Inside the hollow post of an arm support, an M5 adjusting screw stands upright and moves a sliding nut. The screw's thrust is taken at its lower end; its upper end needs a steady. That steady is this part. Heights are from the post's foot.

- The post's bore is 13 mm and opens at 114 mm into a fork, where a lever moves.
- The screw ends at 75.7 mm and must turn freely.
- The nut rises to 70.5 mm and must not touch.
- The post's front wall has two countersunk holes for M3 screws, at 82 and 94 mm. The screws are 16 mm long, and their heads lie 11.5 mm from the axis.
- Load: light side forces only. Indoors, 200 a year.

There is hardly any load, so the part is a plain slug of 6061, turned from bar and anodised. At 12.95 mm it slides down the 13 mm bore from the fork, and the two M3 screws draw it against the front wall.

It reaches from 71 to 110 mm, which leaves 0.5 mm over the raised nut and 4 mm below the fork. A blind hole in the lower end, 5.3 mm across and 6.5 mm deep, takes the last 4.7 mm of the screw. The play of 0.3 mm lets the screw follow a slightly tilted nut without binding, and its end never touches the bottom.

The M3 holes are tapped right across, so there is no blind thread to clear. The screws engage over 11 mm, ample in aluminium. About 3 mm of metal stays between the lower one and the blind hole. A drill jig sets both from the lower face.

The part in build123d (millimetres):

```python
"""Post plug. Origin on its axis, in its lower face, 71 mm above the post's foot."""

from build123d import *

EDGE = 0.5  # chamfer on handled edges
POST_BORE = 13
PLUG_SCREW = 3
PLUG_SCREW_Z = (82, 94)
ROD_D = 5
ROD_PLAY = 0.3
PLUG_D, PLUG_Z, PLUG_TOP, PLUG_HOLE = POST_BORE - 0.05, 71, 110, 6.5
UP = (Align.CENTER, Align.CENTER, Align.MIN)
CUT = Mode.SUBTRACT

with BuildPart() as plug:
    Cylinder(PLUG_D / 2, PLUG_TOP - PLUG_Z, align=UP)
    chamfer(plug.faces().filter_by(Axis.Z).edges(), EDGE)
    Cylinder((ROD_D + ROD_PLAY) / 2, PLUG_HOLE, align=UP, mode=CUT)
    with Locations(Plane.YZ):
        with Locations(*[(0, z - PLUG_Z) for z in PLUG_SCREW_Z]):
            Hole(PLUG_SCREW / 2)

result = plug.part
```
